The Ø110 body of a rotary table holds stator and bearings and leads 40 W of heat into the machine below. Heights are from the table's underside, angles anticlockwise from above: base plate to 4 (four M5, six M3, Ø3 pin on Ø101); encoder bracket, Ø93 pilot, on three M3 on Ø100 at height 12 (90°, 216°, 345°); stator Ø92.09 from 22 to 43, with a 6.8 wide lug at 75° reaching radius 48.9 and end turns within Ø89 to 48; bearing cartridge with Ø57 pilot and Ø70 flange seated at 58.5 by eight M3 on Ø64; top face at 70 with eight M5 and two 4 mm pins on Ø96; an earth lug; 5.5 and 7 mm cables at height 16, toward 270°, and between them a spare M8 × 1 port with a blanking plug. It carries 700 N, 20 N m tilt and 5.8 N m at up to 100 °C, weighs under 0.9 kg, and 1,000 are made yearly.

Heat and mass both point to aluminium: about 250 cm³ of metal weighs 0.7 kg, where steel would weigh 2 kg. It is turned from tube in two chuckings and milled from three sides.

The Ø92 bore is shrunk onto the stator with 0.09 mm, which centres it and carries its heat into a 9 mm wall. Above it the bore narrows to Ø89, and this 1.5 mm shoulder stops the stator at height 43. The bore is held to H6 and, like the earth point, kept free of anodising, because it also earths the stator's sheets. A 7 mm keyway takes the lug.

The lip under the cartridge is 9.5 mm thick. Its M3 holes are blind and leave 1.25 mm below them, so nothing falls through to the winding. The top M5 holes are blind too.

Behind the two cable ports, wells thin the wall to 2 and 2.4 mm, so that strain relief bushings can snap in, and give the wires room to turn down. Three pockets from below take the bracket's arms, and another takes the earth lug.

CAD program (CadQuery, mm):

```python
"""Housing."""

from math import cos, dist, radians, sin
import cadquery as cq

BODY_D = 110
PITCH = {2: 0.4, 2.5: 0.45, 3: 0.5, 4: 0.7, 5: 0.8}  # ISO metric coarse
EDGE = 0.3  # broken edges, and the mouths of the customer's holes
LEAD_IN = 0.5
PIN_D = 3
PIN_PRESS = 0.02
TOP_Z = 70
TOP_CHAMFER = 1
TOP_CIRCLE, TOP_HOLES, TOP_THREAD, TOP_DEPTH = 96, 8, 5, 10
TOP_PIN_D, TOP_PIN_DEPTH, TOP_PIN_ANGLE = 4, 8, 22.5
TOP_MARK, TOP_MARK_ANGLE = (37, 44.7, 8.5), 180  # index mark: radius of its tip, radius and width of its base
MARK_DEPTH, MARK_CORNER = 0.2, 0.5  # engraved
BASE_Z = 4  # joint to the base plate
ROOM_D = 93  # room for encoder and wiring
END_TURN_D = 89  # room for the upper end turns and their insulator
LIP_Z = 49  # underside of the lip that carries the bearing cartridge
OPENING_D = 70.4  # round the cartridge's flange, and up to the top face
KEYWAY_ANGLE, KEYWAY_R = 75, 45.5  # clocks the stator by the lug of its lead insulator
FOOT_CIRCLE = 101  # all holes in the underside
MOUNT_HOLES, MOUNT_ANGLE, MOUNT_THREAD, MOUNT_DEPTH = 4, 45, 5, 10
BASE_SCREWS, BASE_THREAD, BASE_DEPTH, BASE_PIN_ANGLE = 6, 3, 7.5, 30
PIN_DEPTH = 5
ARM_ANGLES, ARM_CIRCLE, POCKET_W = (90, 216, 345), 100, 7  # pockets for the encoder bracket
POCKET_THREAD, POCKET_DEPTH = 3, 7.5
EARTH_AT, EARTH_Z, EARTH_POCKET_L = (42.4, -26.5), 8.8, 10  # earth point, masked from the anodising
PORT_Z = 16
FEEDBACK_PORT = (-16.5, 50, 12.5)
SPARE_PORT = (-4.5, 53, 10.5)
MOTOR_PORT = (10.5, 52.5, 17)
SPARE_THREAD = 8
PORT_END = 40
GLAND_H = 6.5
FEEDBACK_HOLE, MOTOR_HOLE = (10, 9, 2), (12.7, 11.4, 2.4)  # the bushings' panel holes: diameter, across the flats, wall
HOLE_CORNER = 2.6
GLAND_TAIL = 6
WELL_SIDE, WELL_CORNER, WELL_END, WELL_TOP = 1.2, 3.2, 36, 23.2  # wells behind the ports thin the wall and let the plugs turn down
GLAND_PORTS = ((FEEDBACK_PORT, FEEDBACK_HOLE), (MOTOR_PORT, MOTOR_HOLE))
SEAT_D = 57
CARTRIDGE_Z = 58.5
CARTRIDGE_CIRCLE, CARTRIDGE_SCREWS, CARTRIDGE_THREAD, CARTRIDGE_DEPTH = 64, 8, 3, 6.75  # 1.3 N m each; they clamp only steel, so warmth takes nothing off them
STATOR_D = 92
SHEETS, SHEET_T, STACK_Z = 60, 0.35, 22
STACK_L = SHEETS * SHEET_T
STACK_TOP = STACK_Z + STACK_L
POTTING_Z = 16
BRACKET_Z = 9
BRACKET_T = 3
BRACKET_TOP = BRACKET_Z + BRACKET_T
HOUSING_OUTSIDE = [(BODY_D, TOP_Z, TOP_CHAMFER), (BODY_D, BASE_Z, EDGE)]
HOUSING_STATOR_SIDE = [(ROOM_D, BASE_Z, LEAD_IN), (ROOM_D, POTTING_Z - 1.5), (STATOR_D, POTTING_Z - 0.5), (STATOR_D, STACK_TOP),
                       (END_TURN_D, STACK_TOP, EDGE), (END_TURN_D, LIP_Z)]
HOUSING_SEAT = [(SEAT_D, LIP_Z, EDGE), (SEAT_D, CARTRIDGE_Z, LEAD_IN), (OPENING_D, CARTRIDGE_Z), (OPENING_D, TOP_Z, 0.2)]


def polar(radius, angle, across=0):
    """The point at a radius and an angle, and so far across that ray."""
    a = radians(angle)
    return radius * cos(a) - across * sin(a), radius * sin(a) + across * cos(a)


def chamfered(corners):
    """The points (radius, height) of a closed turned outline, with its chamfers cut."""
    points = [(d / 2, z) for d, z, *_ in corners]
    outline = []
    for k, (here, corner) in enumerate(zip(points, corners)):
        if len(corner) == 2:
            outline.append(here)
            continue
        for other in (points[k - 1], points[(k + 1) % len(points)]):
            outline.append(tuple(a + (b - a) * corner[2] / dist(here, other) for a, b in zip(here, other)))
    return outline


def from_above(z):
    return cq.Workplane("XY", origin=(0, 0, z))


def from_below(z):
    """A workplane that faces down; its y, and so its angles, run the other way."""
    return cq.Workplane(cq.Plane(origin=(0, 0, z), xDir=(1, 0, 0), normal=(0, 0, -1)))


def tapped_hole(places, d, depth):
    """A blind thread, drilled three pitches deeper."""
    return places.cboreHole(d - PITCH[d], d, depth, depth + 3 * PITCH[d])


def two_flats(d, flats, corner=HOLE_CORNER):
    return cq.Sketch().circle(d / 2).rect(flats, 2 * d, mode="i").vertices().fillet(corner)


def mark_corners(mark, angle):
    tip, base, width = mark
    return [polar(tip, angle), polar(base, angle, width / 2), polar(base, angle, -width / 2)]


def index_mark(mark, angle, z):
    return (
        from_above(z - MARK_DEPTH)
        .polyline(mark_corners(mark, angle)).close()
        .extrude(MARK_DEPTH)
        .edges("|Z").fillet(MARK_CORNER)
    )


def port_place(port):
    """On a port's spot face, z pointing out of the housing."""
    return cq.Workplane("XZ", origin=(port[0], -port[1], PORT_Z))


def slot(centre, length, angle, top):
    """A pocket from the underside, its length taken between the centres of its ends."""
    return from_above(BASE_Z).pushPoints([centre]).slot2D(length + POCKET_W, POCKET_W, angle).extrude(top - BASE_Z)


housing = (
    cq.Workplane("XZ")
    .polyline(chamfered(HOUSING_OUTSIDE + HOUSING_STATOR_SIDE + HOUSING_SEAT)).close()
    .revolve(360, (0, 0, 0), (0, 1, 0))
)

# top mounting face
housing = tapped_hole(housing.copyWorkplane(from_above(TOP_Z)).polarArray(TOP_CIRCLE / 2, 0, 360, TOP_HOLES), TOP_THREAD, TOP_DEPTH)
housing = (
    housing.copyWorkplane(from_above(TOP_Z))
    .polarArray(TOP_CIRCLE / 2, TOP_PIN_ANGLE, 360, 2)
    .hole(TOP_PIN_D, TOP_PIN_DEPTH)
)
housing = housing.faces(">Z").edges().filter(lambda e: e.radius() < TOP_THREAD).chamfer(EDGE)
housing = housing.cut(index_mark(TOP_MARK, TOP_MARK_ANGLE, TOP_Z))

housing = tapped_hole(
    housing.copyWorkplane(from_above(CARTRIDGE_Z)).polarArray(CARTRIDGE_CIRCLE / 2, 0, 360, CARTRIDGE_SCREWS),
    CARTRIDGE_THREAD, CARTRIDGE_DEPTH,
)
housing = tapped_hole(
    housing.copyWorkplane(from_below(BASE_Z)).polarArray(FOOT_CIRCLE / 2, MOUNT_ANGLE, 360, MOUNT_HOLES),
    MOUNT_THREAD, MOUNT_DEPTH,
)
housing = tapped_hole(
    housing.copyWorkplane(from_below(BASE_Z)).polarArray(FOOT_CIRCLE / 2, 0, 360, BASE_SCREWS),
    BASE_THREAD, BASE_DEPTH,
)
housing = (
    housing.copyWorkplane(from_below(BASE_Z))
    .pushPoints([polar(FOOT_CIRCLE / 2, -BASE_PIN_ANGLE)])
    .hole(PIN_D - PIN_PRESS, PIN_DEPTH)
)

# pockets for the bracket's arms
for angle in ARM_ANGLES:
    housing = housing.cut(slot(polar(ROOM_D / 2, angle), ARM_CIRCLE - ROOM_D, angle, BRACKET_TOP))
# pocket for the earth lug
housing = housing.cut(slot((EARTH_AT[0] - EARTH_POCKET_L / 2, EARTH_AT[1]), EARTH_POCKET_L, 0, EARTH_Z))
housing = tapped_hole(
    housing.copyWorkplane(from_below(BRACKET_TOP)).pushPoints([polar(ARM_CIRCLE / 2, -angle) for angle in ARM_ANGLES]),
    POCKET_THREAD, POCKET_DEPTH,
)
housing = tapped_hole(
    housing.copyWorkplane(from_below(EARTH_Z)).pushPoints([(EARTH_AT[0], -EARTH_AT[1])]),
    POCKET_THREAD, POCKET_DEPTH,
)

# the stator's keyway, and the wells behind the ports
housing = housing.cut(slot(polar(KEYWAY_R - 1, KEYWAY_ANGLE), 2, KEYWAY_ANGLE, WELL_TOP))
for (x, face, _), (_, flats, wall) in GLAND_PORTS:
    well = (
        from_above(BASE_Z)
        .pushPoints([(x, -(face - wall + WELL_END) / 2)])
        .rect(flats + 2 * WELL_SIDE, face - wall - WELL_END)
        .extrude(WELL_TOP - BASE_Z)
        .edges("|Z").fillet(WELL_CORNER)
    )
    housing = housing.cut(well)

for port, (d, flats, _) in GLAND_PORTS:
    housing = housing.cut(port_place(port).circle(port[2] / 2).extrude(GLAND_H))
    housing = housing.cut(port_place(port).placeSketch(two_flats(d, flats)).extrude(-GLAND_TAIL))
housing = housing.cut(port_place(SPARE_PORT).circle(SPARE_PORT[2] / 2).extrude(GLAND_H))
housing = housing.cut(port_place(SPARE_PORT).circle(SPARE_THREAD / 2).extrude(PORT_END - SPARE_PORT[1]))

result = housing
```
